In six hollow joints of a robot arm the leads must pass a motor shaft that spins at up to 3,000 rpm, and a lining that turns with the output keeps them off it. From the gear's output face, positive outward: the driven link has a 16 mm bore up to +4 mm; the gear's output has a 16 mm seat to -1.5 and an M14 x 1 thread to -11; the motor shaft has a 10.6 mm bore from -15 to -49; a magnet ring of 9.65 mm bore and 18 mm outside diameter, which must turn with the output, lies from -49.5 to -52.9; and a fixed circuit board with a 10.4 mm hole ends at -56.1. Plugs up to 7.5 mm across go through, the leads drag with about 0.1 N·m, service must be able to take the lining out, and 1,200 are used yearly.

Everything here is round and concentric, so the part is turned from 6061-T6 bar. The bore is 8 mm for the plugs. Outside, 10 mm leaves 0.3 mm to the spinning shaft and a 1 mm wall.

The head, just under 16 mm, fits both gear and link and centres them. Its shoulder seats at -1.5 mm. The M14 x 1 thread behind it holds the tube, where a press fit would push through the gear's bearing. At 3 N·m the thread pulls 3 / (0.2 × 0.014) = 1.1 kN, and the 12.4 mm relief carries that at 16 MPa. Cable drag can't loosen it.

A broached 8.1 mm hexagon in the head takes an 8 mm key, so the tube goes in and out from the output side.

At -49.5 mm the outside steps down to 9.6 mm. The magnet ring slides on to this step and is bonded there with medium-strength retaining compound, and the tail runs on through the board, so no lead touches the hole's edge. At 18 mm across, the ring can't follow the tube out through the shaft: as the tube is unscrewed, the shaft's end strips the ring off. On refitting it is bonded anew, with the board off.

The model, in CadQuery:

```python
"""Cable tube."""

from math import cos, radians
import cadquery as cq

WEB = 4
GEAR_CASE = 26  # the length of the strain wave set's case
MOTOR_STACK = 6
BRAKE_LENGTH = 11
END_WINDING = 3  # the front winding lies in a relief of the reducer, the rear one under the stack's shoulder
TUBE_D = 10
TUBE_HEAD = 16
TUBE_THREAD = 14
TUBE_END = 9.6
TUBE_SHOULDER, TUBE_THREAD_ZS, TUBE_RELIEF = -1.5, (-3.5, -10.5), 12.4  # M14 x 1, with a DIN 76 relief
TUBE_SOCKET, TUBE_SOCKET_Z, TUBE_PILOT, TUBE_PILOT_Z = 8.1, -1.5, 8.3, -3  # for an 8 mm ISO 2936 key
BOARD_T = 1.6
SHAFT_GAP = 5.5
LEAD_IN = 0.5

# Where a joint's parts end, from its output face.
reducer = -GEAR_CASE
stator = reducer - 0.5 - MOTOR_STACK
winding = stator - END_WINDING - 0.5
brake = winding - WEB - BRAKE_LENGTH
driver = brake - 3.5

r, head, crest, relief, tail, pilot = TUBE_D / 2, TUBE_HEAD / 2 - 0.02, TUBE_THREAD / 2, TUBE_RELIEF / 2, TUBE_END / 2, TUBE_PILOT / 2
neck, end, (last, first) = driver + SHAFT_GAP - 0.5, driver - BOARD_T, TUBE_THREAD_ZS

# corners (radius, height)
profile = [
    (5.5, WEB), (head - LEAD_IN, WEB), (head, WEB - LEAD_IN), (head, TUBE_SHOULDER + 0.3), (head - 0.3, TUBE_SHOULDER), (relief, TUBE_SHOULDER),
    (relief, last), (crest, last), (crest, first + crest - relief), (relief, first), (r, first),
    (r, neck), (tail, neck), (tail, end + 0.3), (tail - 0.3, end), (4.3, end), (4, end + 0.6), (4, TUBE_PILOT_Z - 0.3), (pilot, TUBE_PILOT_Z), (pilot, WEB - 1.5),
]
socket = (
    cq.Workplane("XY")
    .workplane(offset=TUBE_SOCKET_Z)
    .polygon(6, TUBE_SOCKET / cos(radians(30)))
    .extrude(WEB - TUBE_SOCKET_Z)
)

result = (
    cq.Workplane("XZ")
    .polyline(profile)
    .close()
    .revolve(360, (0, 0, 0), (0, 1, 0))
    .cut(socket)
)
```
